- Outer side of a welded steel tool cabinet. It closes the flank and forms the upright at the front opening. Each cabinet has a left and a right one: 4,000 a year.
- Datum: outer face, front plane, lower edge. The body is 893 mm high.
- The floor and top panels have 15 mm skirts that lie against the inside of the side.
- A slide wall of 0.91 mm sheet stands with its drawer-side face 44.2 mm inboard. It starts 3.3 mm behind the front and must be welded to the upright.
- The drawer front's edge is 48 mm inboard; the gap to it may be 2 to 6 mm.
- The back panel's front face is 508.8 mm behind the front, and it is welded on from behind.
- A caster channel lies level with the lower edge, 2.3 mm thick, from 2 to 136 mm inboard and from 4 to 506 mm back.
- Load: up to 1,500 N downwards if the worktop is loaded at one end.
- Indoors, with splashes of oil and water.

The load is small for the section, but not for its flat: 1,500 N over 451 mm² is 3.3 MPa, and a 508 mm wide flat of 0.76 mm sheet buckles at about 1.7 MPa. The folded edges then carry the load. Even without the flat, a load midway between front and back puts 750 N on each edge. The rear one is the weaker: it has only 15 mm² and sees 50 MPa, and a 20 mm flange buckles only at about 120 MPa. Stiffness and weldable edges decide the shape, so I use 0.76 mm DC01, laser cut, folded and powder coated with the body.

The front folds into an upright 45 mm wide with a 20 mm return. The return lies flat on the slide wall's drawer side, which leaves a 3 mm gap to the drawer front and a lap of over 15 mm. The side and the slide wall close off the space behind this lap, so a spot welder's second electrode can't reach it. The return's free edge is TIG stitched to the wall instead, from the drawer side. A gooseneck punch is needed to fold the upright round its return. At the rear, a 20 mm flange turns inwards to carry the back panel.

The return would run into the caster channel, so it is cut 3 mm short there, which clears the channel by 0.7 mm. I cut the same notch at the upper end. The part is then symmetrical top to bottom, and the same piece turned over serves the other flank.

The model, in FreeCAD:

```python
"""Side. The origin is on the outer face and the front plane, at mid-height; inboard is -X."""

import FreeCAD as App
import Part
from FreeCAD import Vector

T = 0.76
FRAME_T = 1.21
WIDE_FLANGE = 20
DEPTH = 510
BODY_H = 893
POST_W = 45
POST_D = 20
BACK_Y = DEPTH - FRAME_T
POST_NOTCH = 3

profile = [
    (-POST_W, POST_D), (-POST_W, 0), (0, 0), (0, BACK_Y), (-WIDE_FLANGE, BACK_Y),
    (-WIDE_FLANGE, BACK_Y - T), (-T, BACK_Y - T), (-T, T), (-POST_W + T, T), (-POST_W + T, POST_D),
]
points = [Vector(x, y, -BODY_H / 2) for x, y in profile]
side = Part.Face(Part.makePolygon(points + points[:1])).extrude(Vector(0, 0, BODY_H))


def edges_at(shape, corners):
    """The upright edges at the given (x, y) corners."""
    middles = [Vector(x, y, 0) for x, y in corners]
    return [e for e in shape.Edges if any(e.CenterOfMass.distanceToPoint(m) < 0.001 for m in middles)]


# inside of the bends, then outside
side = side.makeFillet(T, edges_at(side, [(-POST_W + T, T), (-T, T), (-T, BACK_Y - T)]))
side = side.makeFillet(2 * T, edges_at(side, [(-POST_W, 0), (0, 0), (0, BACK_Y)]))

# the caster channel passes under the post's return
notches = [
    Part.makeBox(4 * T, POST_D, 2 * POST_NOTCH, Vector(-POST_W - 2 * T, POST_NOTCH, z - POST_NOTCH))
    for z in (-BODY_H / 2, BODY_H / 2)
]

result = side.cut(notches)
Part.show(result)
```
